Two of these set an alarm clock, one for the time and one for the alarm, so 100,000 are needed a year. All distances are from the back of the clock's movement.

- A plastic stem, 3 mm in diameter with a flat 0.5 mm deep, stands out 8 mm. The knob turns it and is pushed on by hand before the clock is closed.
- The back cover is then fitted over the knob. It lies from 2.5 to 4.3 mm and has a hole 13.3 mm across round each stem.
- Fingertips must find and turn the knob from behind the clock. The whole clock may reach no further than 11 mm here.
- Pulling on it must never take it off the closed clock.
- The scatter of moulded stems must not make it loose or split it.
- Matt grey; the mould has no sliding cores.

A pull must not free the knob, and friction alone can't promise that. So a flange, 15 mm across and 1.2 mm thick, lies behind the cover's 13.3 mm hole. The knob can slide only 0.9 mm before the flange stops it, and about 5.9 mm of stem is still gripped.

The grip is 11 mm across with 16 ribs, 11.7 mm over them, and stands 5 mm out of the cover. That is enough for fingertips and ends at 9.3 mm.

Inside, a 5.2 mm hub has a flatted bore 0.1 mm smaller than the stem. A 1.1 mm slit parts the hub into two halves, which spring open and take up the stems' scatter. The bore flares at its mouth to find the stem.

It is moulded in ABS, hollow with a 1.3 mm wall so that it doesn't sink at the thick places. Hollow and bore open to one end, where the flange lies, which suits a straight pull.

The model, in OpenSCAD:

```openscad
// Knob. Drawn standing on its open end, which lies 0.4 mm from the back of the movement.

$fn = 96;

DRAFT = 1;
RIB_DRAFT = 0.5;
ROOT_R = 0.5; // in the inside corners of mouldings
STEM_D = 3;
STEM_FLAT = 0.5;
KNOB_D = 11;
KNOB_H = 8.9;
KNOB_WALL = 1.3;
KNOB_HUB = 5.2;
KNOB_RIBS = 16;
KNOB_RIB_D = 0.9;
KNOB_EDGE_R = 0.6;
KNOB_FLANGE_D = 15; // lies behind the back cover, so that the knob can't come off
KNOB_FLANGE_T = 1.2;
KNOB_GRIP = 0.1; // its slit hub is so much smaller than the stem, and flares at the mouth
KNOB_SLIT = 1.1;
KNOB_LEAD = 0.2;

eps = 0.01;
hollow = KNOB_H - KNOB_WALL;

// A setting stem with its flat.
module stem(length, less = 0) {
    linear_extrude(length)
        difference() {
            circle(d = STEM_D - less);
            translate([-STEM_D / 2, (STEM_D - less) / 2 - STEM_FLAT])
                square(STEM_D);
        }
}

module round_corners(r) {
    offset(r = r) offset(delta = -r) children();
}

module body() {
    below = 2 * KNOB_EDGE_R;
    r_low = KNOB_D / 2 + below * tan(DRAFT);
    r_top = KNOB_D / 2 - KNOB_H * tan(DRAFT);
    rotate_extrude()
        intersection() {
            round_corners(KNOB_EDGE_R)
                polygon([[-r_low, -below], [r_low, -below], [r_top, KNOB_H], [-r_top, KNOB_H]]);
            square([KNOB_D, 2 * KNOB_H]);
        }
}

module grip() {
    for (i = [0 : KNOB_RIBS - 1])
        rotate(i * 360 / KNOB_RIBS)
            translate([KNOB_D / 2 - KNOB_RIB_D / 8, 0, 0])
                cylinder(h = hollow, r1 = KNOB_RIB_D / 2, r2 = KNOB_RIB_D / 2 - hollow * tan(DRAFT));
}

module flange() {
    cylinder(h = KNOB_FLANGE_T, d = KNOB_FLANGE_D);
}

// The ring-shaped space around the hub, from its ceiling at z = 0 to beyond the open end.
module cavity() {
    below = 2 * ROOT_R;
    r_out = KNOB_D / 2 - KNOB_WALL;
    r_in = KNOB_HUB / 2;
    rotate_extrude()
        round_corners(ROOT_R)
            polygon([
                [r_in + hollow * tan(DRAFT), 0],
                [r_out - hollow * tan(DRAFT), 0],
                [r_out + below * tan(DRAFT), hollow + below],
                [r_in - below * tan(DRAFT), hollow + below]
            ]);
}

module lead() {
    r = STEM_D / 2 + KNOB_LEAD;
    translate([0, 0, -eps])
        cylinder(h = KNOB_HUB + eps, r1 = r * (1 + eps / KNOB_HUB), r2 = 0);
}

// Widens from its ceiling at z = 0 to the open end.
module slit() {
    inset = 2 * hollow * tan(RIB_DRAFT);
    flare = 2 * (hollow + eps) * tan(RIB_DRAFT);
    length = KNOB_HUB + 3 * ROOT_R - inset;
    width = KNOB_SLIT - inset;
    linear_extrude(hollow + eps, scale = [1 + flare / length, 1 + flare / width])
        square([length, width], center = true);
}

module knob() {
    difference() {
        union() {
            body();
            grip();
            flange();
        }
        // hung from the ceiling of the hollow
        translate([0, 0, hollow])
            mirror([0, 0, 1]) {
                cavity();
                stem(hollow + eps, less = KNOB_GRIP);
                slit();
            }
        lead();
    }
}

knob();
```
